- Purpose: pulls the two lugs of a hand-tightened flange clamp together, and swings aside to open it.
- Datum: the pivot axis, with the bolt pointing along +z.
- Pivot: a Ø4.7 pin across a fork whose slot is 5.6 mm wide at the pin and 5.3 mm at its narrowest. The fork's lug reaches 5.7 mm from the pin along z, both ways, and nothing should stand out of it behind.
- The shank passes a second slot, 5.4 mm wide.
- Nut: zinc, M5 × 0.8, 11.7 mm long. Its base sits 20 to 21 mm from the pivot when closed, 15.8 mm with the clamp empty, and about 34.5 mm at the first turn, where at least 5 mm of thread must hold.
- The nut's wings end 24.4 mm above its base; the tip should stay below them when closed.
- Load: 1 kN of pull with 0.5 N m of twist.
- Indoor air, up to 150 °C, alcohol wipes.
- Yearly need: 50,000.

The first turn of the nut sets the length: 34.5 mm plus 5 mm of thread needs at least 39.5, so the bolt is 40.5 mm from pivot to tip. Closed, the tip stands about 20 mm above the nut's base, below the wings. The thread covers the outer 28 mm, from 12.5 mm out, so the nut can also run down on an empty clamp.

Stainless steel 304 needs no plating that could wear off the thread. The end is cold headed to a 10 mm ball and trimmed to two flats 5.2 mm apart, which turn freely in the fork. The thread is rolled and the eye drilled 4.8 mm, for 0.1 mm of play on the pin.

The metal beside the eye is about 24.6 mm², so 1 kN gives 41 MPa. The thread is the weaker place: 70 MPa from pull, about 90 with twist. A 0.5 mm chamfer at the tip helps the nut start.

CAD program (build123d, mm):

```python
"""Eye bolt."""

from build123d import *

HOLE_D = 4.8
THREAD_D = 5
BOLT_L, BOLT_CHAMFER = 40.5, 0.5
EYE_D = 10
EYE_T = 5.2

with BuildPart() as bolt:
    Sphere(EYE_D / 2)
    Box(EYE_D, EYE_T, EYE_D, mode=Mode.INTERSECT)
    Cylinder(THREAD_D / 2, BOLT_L, align=(Align.CENTER, Align.CENTER, Align.MIN))
    chamfer(bolt.edges().sort_by(Axis.Z)[-1], BOLT_CHAMFER)
    with Locations(Plane.XZ):
        Hole(HOLE_D / 2)

result = bolt.part
```
